Please design the forearm with which a toy robot picks up steel objects. It hinges at the wrist and carries a magnet at its end.

Measured from the wrist's axis, ahead and up:
- The wrist's fork has cheeks 9.4 mm apart, 10.6 mm round, and a hollow of 5.45 mm radius. Its pin is 6.35 mm thick, with a ring of 1.5 mm cord on a 4.25 mm seat in the middle, which needs 1.15 mm of radial room to rub in.
- The magnet's cap is a disc of 38.8 mm. Its joint face, at its back, is centred 51.7 mm ahead and 3.4 mm up; the magnet looks the other way, 12 degrees below straight ahead. A locating ring on it, up to 17.6 mm in radius, stands 0.45 mm proud; a weld ridge lies at 18.5 mm.
- The magnet, 25 mm across and 9 g, stands 0.8 mm out of the cap's back. It must never come loose.
- Load: 5 g at the magnet. Swing: 79 degrees each way.
- 100,000 a year.

The magnet sets the rules: a child must not be able to free it. The disc therefore closes over its back with 0.2 mm of play, and a flat rim takes the cap's weld ridge. ABS welds well with ultrasound and is stiff enough for the arm.

The mould parts down the middle and opens along the wrist's axis, which forms the tongue and its 6.55 mm eye. The tongue is 9.1 mm wide, so it has 0.15 mm on either side in the fork.

One slide from the front does two jobs: it shapes the disc's underside and cores the forearm to walls of about 1.5 mm. The disc leans 12 degrees from the slide's path, so the walls of its dish slope by more than 20 degrees and don't lock. The shank is 13.6 by 8.8 mm. Bellows-like ribs at both ends are styling.

The model, in FreeCAD:

```python
"""Detector."""

import math
import FreeCAD as App
import Part
from FreeCAD import Vector

DRAFT = math.tan(math.radians(0.75))  # skins
RIB_DRAFT = math.tan(math.radians(0.6))  # ribs, posts and bores
PLAY = 0.15  # between mouldings that slide or lie together
RING_STRETCH = 0.25
RING_ROOM = 1.15
WRIST = dict(d=10.6, ring=4, gap=9.4)
FOREARM_L = 51
LINK_SECTION = (13.6, 8.8)
BELLOWS_PITCH = 1.5
DISC_R, DISC_AHEAD, DISC_TILT = 19.4, 3.5, 78
MAGNET_D = 25


def outline(corners, inset=0.0):
    """A closed wire of lines and arcs through corners (u, v, radius), moved inward by inset."""
    points = [Vector(c[0], c[1], 0) for c in corners]
    around = lambda row: zip(row[-1:] + row[:-1], row, row[1:] + row[:1])
    hand = math.copysign(1, sum(b.cross(c).z for _, b, c in around(points)))
    inward = lambda a, b: Vector(0, 0, hand).cross((b - a).normalize())
    points = [b + (inward(a, b) + inward(b, c)) * (inset / (1 + inward(a, b).dot(inward(b, c)))) for a, b, c in around(points)]
    bends = []
    for (a, b, c), corner in zip(around(points), corners):
        into, out = (b - a).normalize(), (c - b).normalize()
        if len(corner) < 3 or not corner[2]:
            bends.append([b])
            continue
        half = into.getAngle(out) / 2
        radius = max(corner[2] - inset * math.copysign(1, hand * into.cross(out).z), 0.3)
        run = min(radius * math.tan(half), 0.48 * (b - a).Length, 0.48 * (c - b).Length)
        bends.append([b - into * run, b + (out - into).normalize() * (run * math.tan(half / 2)), b + out * run])
    edges = []
    for _, bend, following in around(bends):
        if len(bend) == 3:
            edges.append(Part.Arc(*bend).toShape())
        edges.append(Part.LineSegment(bend[-1], following[0]).toShape())
    return Part.Wire(edges)


def upright(wire, height=0):
    """The wire stood up in the XZ plane, at this height toward -y."""
    return wire.transformed(App.Placement(Vector(0, -height, 0), App.Rotation(Vector(1, 0, 0), 90)).toMatrix())


def lofted(rows, smooth=False):
    """A solid through rows (height toward -y, corners, inset)."""
    return Part.makeLoft([upright(outline(corners, inset), h) for h, corners, inset in rows], True, not smooth, False, 8)


def drafted(corners, start, end):
    """Corners at their size at height start, shrinking by the draft toward end."""
    return lofted([(start, corners, 0), (end, corners, RIB_DRAFT * abs(end - start))])


def prism(corners, start, end):
    return Part.Face(upright(outline(corners), start)).extrude(Vector(0, start - end, 0))


def turned(corners):
    """Corners (radius, z, corner radius) revolved about z."""
    return Part.Face(upright(outline(corners))).revolve(Vector(0, 0, 0), Vector(0, 0, 1), 360)


def square(u0, u1, v0, v1, radius=0):
    return [(u0, v0, radius), (u1, v0, radius), (u1, v1, radius), (u0, v1, radius)]


def both_sides(corners):
    return [*corners, *((-c[0], *c[1:]) for c in corners[::-1] if c[0])]


def along_x(shape):
    return shape.rotated(Vector(0, 0, 0), Vector(0, 1, 0), 90)


def ring_seat(ring):
    """The radius that a friction ring of this bore is stretched onto."""
    return (ring + RING_STRETCH) / 2


def ring_eye(ring):
    """The radius that it rubs in."""
    return ring_seat(ring) + RING_ROOM


def link_section(size):
    """Crowned from the parting line in the middle."""
    x, z = size[0] / 2, size[1] / 2
    return both_sides([(0, -z), (x, x * 0.035 - z, 2), (x, z - x * 0.035, 2), (0, z)])


def shank(size, start, end):
    return prism(link_section(size), start, end)


def bellows(size, first, count, pitch=BELLOWS_PITCH):
    half = 0.49 * abs(pitch)
    return [lofted([(first + k * pitch + d, link_section(size), inset) for d, inset in ((-half, 0.1), (0, -0.65), (half, 0.1))], smooth=True) for k in range(count)]


def barrel(joint, width):
    r, x = joint["d"] / 2, width / 2
    half = [(r - x * DRAFT, x, 0.3), (0, x)]
    return along_x(turned([*((c[0], -c[1], *c[2:]) for c in half[::-1]), (r, 0), *half]))


def tongue_cuts(joint):
    """The shoulders that clear the fork's cheeks, and the eye that the pin's ring rubs in."""
    r, x, eye = joint["d"] / 2 + PLAY, joint["gap"] / 2 - PLAY, ring_eye(joint["ring"])
    half = [(eye + 0.03, x - 0.5), (eye + 0.3, x), (r, x), (r + 0.1, 12), (0, 12)]
    return along_x(turned([*((u, -v) for u, v in half[::-1]), (eye - 0.01, 0), *half]))


def disc_frame():
    """The magnet disc's seam, in the forearm's coordinates."""
    tilt = App.Placement(Vector(0, -FOREARM_L, 0), App.Rotation(Vector(1, 0, 0), -DISC_TILT))
    return tilt * App.Placement(Vector(0, -DISC_AHEAD, 0), App.Rotation())


def forearm_core():
    """Coring of the forearm and its disc, from the front"""
    dish = turned([(0, -1), (DISC_R - 1.2, -1), (DISC_R - 2, 0.5), (MAGNET_D / 2 + 0.3, 1), (10.7, 1), (9.6, 3.7), (0, 3.9)])
    dish = dish.transformed(disc_frame().toMatrix())
    return dish.fuse(drafted(square(-5.3, 5.3, -3, 3, 1), FOREARM_L - 1.5, ring_eye(WRIST["ring"]) + 3.2))


arm = shank(LINK_SECTION, 0, FOREARM_L - 3)
arm = arm.multiFuse(bellows(LINK_SECTION, 4.9, 3) + bellows(LINK_SECTION, FOREARM_L - 14, 5, 1.7))
arm = arm.fuse(barrel(WRIST, WRIST["gap"] - 2 * PLAY))
disc = turned([(0, 0), (DISC_R, 0), (DISC_R - 0.2, 1.6, 1.2), (12.3, 2.4), (12.2, 3.5, 0.5), (11.7, 3.6), (11.6, 5.2, 1.2), (0, 5.6)])
arm = arm.fuse(disc.transformed(disc_frame().toMatrix()))
arm = arm.cut(tongue_cuts(WRIST)).cut(forearm_core())

result = arm.removeSplitter()
Part.show(result)
```
